One shaft runs across a walking toy and carries the gearbox's output to a leg module on each side. Make 100,000 a year.

- In the middle it is pressed into a plastic gear with 5 mm hubs.
- At each side a plastic pinion, also with 5 mm hubs, sits from 24.0 to 34.4 mm from the toy's centre. A child pushes the pinion on by hand, and it must turn with the shaft.
- The bores of gear and pinions will be moulded to suit the shaft's section. They need about 1 mm of plastic around it.
- Torque: 16 mN·m in use; 68 mN·m, all to one side, if a leg jams.
- Dry rooms and children's hands. Nothing stands in the way beyond the pinions.

A round shaft would need a flat or a cross pin at three places. A drawn hexagon bar drives the gear and both pinions as it comes, and lets the pinions slide on.

At 2.5 mm across flats the corners lie on a 2.9 mm circle, which leaves 1.06 mm in a 5 mm hub. Torsion at a jam is 68/(0.188 × 2.5³) = 23 MPa, far below what steel bears.

The pinions' outer ends are 68.8 mm apart. With a length of 73 mm the shaft passes through both and stands out 2.1 mm at each end. Free-cutting steel suits the sawing and the turning of the ends, where a 0.5 mm chamfer guides the child's pinion on. Tumbling takes off the burrs, and nickel plating keeps rust away. The steel must be the unleaded 11SMn30, since children can touch the shaft's ends: the leaded 11SMnPb30 holds up to 0.35% lead, and the USA allows 0.01% in a toy, plated or not.

CAD program (CadQuery, mm):

```python
"""Cross shaft."""

import math
import cadquery as cq

SHAFT_AF, SHAFT_L, SHAFT_CHAMFER = 2.5, 73, 0.5


def turned(profile):
    """A profile of (radius, z) revolved about Z."""
    return cq.Workplane("XZ").polyline(profile).close().revolve(360, (0, 0, 0), (0, 1, 0))


corner_r, half = SHAFT_AF / math.sqrt(3), SHAFT_L / 2
end_r = corner_r - SHAFT_CHAMFER
shaft = (
    cq.Workplane("XY")
    .polygon(6, 2 * corner_r)
    .extrude(half, both=True)
    .intersect(
        turned([(0, -half), (end_r, -half), (end_r + 1, 1 - half), (end_r + 1, half - 1), (end_r, half), (0, half)])
    )
)

result = shaft
```
